Two air valves in a pipette controller share one body, 10,000 a year, where stems 16.5 mm apart slide 5 mm rearward, the upper one set 6 mm forward. Behind its 6 mm spring's seat each stem carries 1 mm O-rings in 2.55 and 1.55 mm grooves, at 0.6 and 10 mm, beside lands of 4.25 and 3.15 mm; at rest the rear ring shuts the pipette's line and the front one vents the pump's hose, and a press shuts the vent, then opens the line gradually, at up to 40 kPa. An ABS cover, 31 x 14 mm inside, closes the rear 16.3 mm behind each seat, leaning 20 degrees, 2.3 mm hoses leave above and below, and a circuit board 8.6 mm right and housing posts 4.5 mm left have 2.2 mm holes (13, -6.8), (6.8, 9.5) and (2.6, 27.2) mm rearward and up from the lower seat.

The sealing bores are the stems' lands plus 0.05 mm, so 4.3 and 3.2 mm, which squeezes the cords by 12.5% and 17.5%. I mould the block in ABS, which welds to the cover, leave stock in these bores and ream them in line. Half a degree of draft would widen the 5.4 mm long front bore by 0.09 mm, more than the play.

The front bore flares to 5 mm, so its ring stands free at rest and seals after about 1.1 mm. The rear ring runs 1.2 mm before a 40 degree V notch begins. The notch deepens at 18 degrees to 1.2 mm at full travel, which opens 1.2² x tan 20° = 0.5 mm². The 0.9 mm hose ports enter about 7 and 8 mm behind the seats, between the two rings' paths, so no ring is nicked.

A 3.5 mm web joins both barrels to three posts, whose 2 mm pins enter the holes.

CAD program (build123d, mm):

```python
"""Valve block. At rest the pump's port vents round the front ring, which stands free in the coned mouth, and the rear ring holds the liquid.
A press first runs the front ring into its bore, then the rear one along a V notch that deepens and so meters the air."""

import math
from build123d import *

RIB_DRAFT = 0.6
PLAY = 0.2
LEAN = 20
BOARD_T, BOARD_TOP = 1.6, -8.6
POST_D = 4
PIN_D = 2
PIN_L = 2
PITCH = 16.5
STEMS = [Pos(-PITCH * math.tan(math.radians(LEAN)), PITCH), Pos(0, 0)]  # fill, dispense
BARREL_D, BLOCK_L, CUP_L, MOUTH_D, MOUTH_L, BORE_D, METER_D, STEP = 10.5, 16.3, 0.8, 5, 2.6, 4.3, 3.2, (8, 9.4)
VALVE_BORE = (BORE_D / 2, MOUTH_L), (BORE_D / 2, STEP[0]), (METER_D / 2, STEP[1]), (METER_D / 2, BLOCK_L + 1)
NOTCH_X, NOTCH_RISE, NOTCH_ANGLE = 11.2, 18, 40
PILLARS, PILLAR_TOP = [(13, -6.8), (6.8, 9.5), (2.6, 27.2)], 4.5
COVER_L = 33
COVER_W = 16
SKIRT = 1
BACK = Pos(BLOCK_L, 0) * Rot(0, 0, LEAN) * Pos(0, 10.3) * Plane.YZ.location  # the block's rear face
SPIGOT_D = 2.7
AIR_D = 0.9
HOSE_BORE = 2.3
BARB_D, BARB_TIP, BARB_L = 1.3 * HOSE_BORE, 2.2, 1.2
PORT_X, PORT_TURNS, PORT_TIPS = 8.2, (27, 180), (11.2, 12.8)
PORT_DIPS = 15, 0  # the fill port dips toward the board, which widens its hose's loop
PORTS = [stem * Pos(PORT_X, 0) * Rot(0, 0, turn) * Rot(-90 - dip, 0, 0) for stem, turn, dip in zip(STEMS, PORT_TURNS, PORT_DIPS)]
SPRING_D = 6
UP = (Align.CENTER, Align.CENTER, Align.MIN)


def turned(*profile):
    """A body of revolution about z through (radius, z) corners."""
    with BuildPart() as body:
        with BuildSketch(Plane.XZ):
            Polygon(*profile, align=None)
        revolve(axis=Axis.Z)
    return body.part


def spigot(tip):
    """A barbed tail for the silicone hose, along z."""
    return turned((0, 0), (SPIGOT_D / 2, 0), (SPIGOT_D / 2, tip - BARB_L), (BARB_D / 2, tip - BARB_L), (BARB_TIP / 2, tip), (0, tip))


bore = VALVE_BORE

with BuildPart() as block:
    with Locations(*[stem * Pos(-CUP_L, 0) for stem in STEMS]):
        Cylinder(BARREL_D / 2, BLOCK_L + 3, rotation=(0, 90, 0), align=UP)
    with BuildSketch():
        Polygon((1.5, 0), (5, -8.3), (14, -8.3), (19, -4), (8, 25), (3.2, 28), (2.2, 26.5), (4.2, 21.3), (-4.5, 20), align=None)
    extrude(amount=1.75, both=True)
    split(bisect_by=Plane(BACK).offset(-1.8), keep=Keep.BOTTOM)
    with BuildSketch(BACK * Plane.XZ.location):
        Rectangle(COVER_L - 2 * SKIRT, 4)
    extrude(amount=COVER_W / 2 - SKIRT, both=True, taper=RIB_DRAFT)
    split(bisect_by=Plane(BACK), keep=Keep.BOTTOM)
    pin, leg, foot = PIN_D / 2, POST_D / 2, BOARD_TOP - BOARD_T - 1.4
    with Locations(*PILLARS):
        add(turned((0, foot), (pin, foot), (pin, BOARD_TOP), (leg - 0.3, BOARD_TOP), (leg - 0.15, 0), (leg - 0.3, PILLAR_TOP),
                   (pin, PILLAR_TOP), (pin, PILLAR_TOP + PIN_L), (0, PILLAR_TOP + PIN_L)))
    for port, tip in zip(PORTS, PORT_TIPS):
        with Locations(port):
            add(spigot(tip))
            Cylinder(AIR_D / 2, tip, align=UP, mode=Mode.SUBTRACT)
    cup = (SPRING_D + PLAY) / 2
    with Locations(*STEMS):
        add(turned((0, -CUP_L), (cup + 0.1, -CUP_L), (cup, 0), (MOUTH_D / 2, 0), *bore, (0, bore[-1][1])), rotation=(0, 90, 0), mode=Mode.SUBTRACT)
    with BuildSketch(*[stem * Location((NOTCH_X, METER_D / 2), NOTCH_RISE) * Plane.YZ.location for stem in STEMS]):
        flank = 2 * math.tan(math.radians(NOTCH_ANGLE / 2))
        Polygon((0, 0), (-2, flank), (-2, -flank), align=None)
    extrude(amount=BLOCK_L - NOTCH_X, mode=Mode.SUBTRACT)

result = block.part
```
